A tool changer's drum hangs under a cast carrier and turns round this upright axle, which itself stands still. Measured downward from the underside of the carrier's boss, which is 72 mm tall, bored 40 mm and open at the top, a sleeve 53 mm long with a 40 mm bore must be clamped up against the boss; two sealed 6208 bearings (40 x 80 x 18 mm, inner rings about 52 mm over the face) sit at 90 to 108 and 150 to 168 mm with a loose spacer between their inner rings, and a cap against coolant closes the drum at 186 mm. Drum and tools weigh an estimated 107 kg, ten heavy tools on one side tilt them with 123 N m, and 500 axles are made a year.

Everything hangs from this shaft, so I clamp it upward. A 58 mm collar bears under the sleeve, and an M16 thread in the upper end pulls collar, sleeve and boss together. The shank ends 7 mm below the boss's top, so the bolt's washer bears on the boss and not on the axle.

Below the collar a 50 mm neck forms the upper bearing's shoulder. It stays inside the inner ring's 52 mm, clear of the seal. At the bottom an M40x1.5 thread takes a locknut that clamps both inner rings and the spacer.

At the 39.4 mm undercut beside that shoulder, the tilt gives 123,000 / 6,000 = 20.5 N/mm². A plainer steel would carry this; I take quenched and tempered 42CrMo4 because its threads and seats bruise less when bearings are changed.

The axle is turned, then bearing seat and shank are ground between centres to run true to each other. Undercuts let ring and sleeve bear flat on their shoulders.

The part in CadQuery (millimetres):

```python
"""Axle. Hung in the carrier's boss. z points up; the boss's underside, from which the text above measures downward, is z = 192."""

from math import radians, tan
import cadquery as cq

BOSS_TOP = 264
AXLE_D = 40
DRUM_BEARING = (40, 80, 18)  # 6208-2RS
DRUM_BEARING_Z = (24, 84)
SHEET = 3  # thickness of the drum's sheet-metal shroud; the sleeve ends 1 below it
DOOR_TOP = 150
SHROUD_GAP = 7
SHROUD_TOP = DOOR_TOP - SHROUD_GAP
UNDERCUT = (2, 0.3)  # wide and deep, where a ground seat meets its shoulder


def undercut(d, shoulder, way):
    """The corners of an undercut, from the shoulder on to a seat of that diameter."""
    wide, deep = UNDERCUT
    return [(d / 2 - deep, shoulder), (d / 2 - deep, shoulder + way * wide), (d / 2, shoulder + way * wide)]


SLEEVE_Z = SHROUD_TOP - SHEET - 1
AXLE_BOLT = 16
WASHER_SPIGOT = 5
DRUM_NUT_Z = DRUM_BEARING_Z[0] - 9
NUT_RELIEF = (3, 1.15)
AXLE_END, AXLE_TOP, AXLE_SHOULDER = DRUM_NUT_Z - 3, BOSS_TOP - WASHER_SPIGOT - 2, DRUM_BEARING_Z[1] + DRUM_BEARING[2]
AXLE_SHANK, AXLE_NECK_D, AXLE_COLLAR_D, AXLE_COLLAR, AXLE_TAP, AXLE_CENTRE = AXLE_D - 0.02, 50, 58, 10, 38, 8


def nut_thread(d, face, end):
    """The corners of a shaft from its bearing seat, over a relief at the locknut's face, to its threaded end."""
    way, (wide, deep) = (1 if end > face else -1), NUT_RELIEF
    near, far = face - way * wide / 2, face + way * wide / 2
    return [(d / 2, near), (d / 2 - deep, near), (d / 2 - deep, far), (d / 2, far), (d / 2, end - way * deep), (d / 2 - deep, end)]


seat, neck, collar, shank = DRUM_BEARING[0], AXLE_NECK_D / 2, AXLE_COLLAR_D / 2, AXLE_SHANK / 2
profile = [
    (0, AXLE_TOP),
    (shank - 1.5, AXLE_TOP),
    (shank, AXLE_TOP - 1.5),
    *undercut(AXLE_SHANK, SLEEVE_Z, 1)[::-1],
    (collar, SLEEVE_Z),
    (collar, SLEEVE_Z - AXLE_COLLAR),
    (neck, SLEEVE_Z - AXLE_COLLAR - collar + neck),
    (neck, AXLE_SHOULDER),
    *undercut(seat, AXLE_SHOULDER, -1),
    *nut_thread(seat, DRUM_BEARING_Z[0], AXLE_END),
    # centre hole in the lower end
    (AXLE_CENTRE / 2, AXLE_END),
    (0, AXLE_END + AXLE_CENTRE / 2 / tan(radians(30))),
]

axle = (
    cq.Workplane("XZ")
    .polyline(profile)
    .close()
    .revolve(360, (0, 0, 0), (0, 1, 0))
    .faces(">Z")
    .workplane(origin=(0, 0, AXLE_TOP))
    .cskHole(AXLE_BOLT, AXLE_BOLT + 2, 60, depth=AXLE_TAP)
)

result = axle
```
